Needed: 1,500 a year of the piece that joins a spindle's clamp to the column under it, at the end of a robot arm. Positions are from the column's axis.

- Column below: 80 mm square, aluminium, with four M8 threads at (±20, ±20).
- Clamp above: flat foot 116 × 96 mm, with four M8 threads at (±49, ±30) that open downward. Its body covers the foot, so no screw can enter from above.
- The foot must bear flat on the part.
- The burr, 243 mm along x and 62 mm above the foot, cuts with up to 100 N.
- Keep it light. Aluminium chips and dust.

The two neighbours have different screw patterns, and neither can be reached through the other. So the plate goes on the column first, and the clamp is then screwed on from below, beside the column.

That sets the size: 124 × 96 mm. The clamp's screws at x = ±49 have 13 mm heads, which pass the column's side by 2.5 mm. Beyond their 9 mm holes, 8.5 mm of plate remains to the edge.

It is 15 mm thick. The column's screw heads are 8 mm high and lie in 14 mm counterbores, 9 deep, so the clamp's foot sits flat above them. That leaves 6 mm under the heads.

I saw a block of 6061-T6, face it and drill it. The bearing faces must be flat, or the clamp would be pulled crooked, and sawn faces aren't flat enough.

The part in CadQuery (millimetres):

```python
"""Spindle plate. z runs up the column's axis from the face of the robot's tool flange, 168 mm below the plate."""

import math
import cadquery as cq

CLEAR = {3: 3.4, 4: 4.5, 5: 5.5, 6: 6.6, 8: 9, 10: 11, 12: 13.5, 20: 22}
CAP_HEAD = {3: (5.5, 2.5), 4: (7, 3), 5: (8.5, 4), 6: (10, 5), 8: (13, 6), 10: (16, 8), 12: (18, 10), 20: (30, 17)}  # ISO 4762: head, key


def grid(xs, ys):
    return [(x, y) for x in xs for y in ys]


def both(v):
    return -v, v


def passing(face, spots, size, sunk=0):
    """Clearance holes for cap screws, counterbored so deep."""
    holes = face.pushPoints(spots)
    if sunk:
        return holes.cboreHole(CLEAR[size], math.ceil(CAP_HEAD[size][0] * 1.07), sunk)
    return holes.hole(CLEAR[size])


COLUMN_TOP = 168
CLAMP_FOOT = 183
COLUMN_SPOTS = grid(both(20), both(20))
BLOCK_SPOTS = grid(both(49), both(30))
SPINDLE_PLATE = (62, 48)  # half sizes

plate = (
    cq.Workplane("XY", origin=(0, 0, COLUMN_TOP))
    .rect(2 * SPINDLE_PLATE[0], 2 * SPINDLE_PLATE[1])
    .extrude(CLAMP_FOOT - COLUMN_TOP)
)
for spots, sunk in ((BLOCK_SPOTS, 0), (COLUMN_SPOTS, 9)):
    plate = passing(plate.faces(">Z").workplane(origin=(0, 0, CLAMP_FOOT)), spots, 8, sunk)

result = plate
```
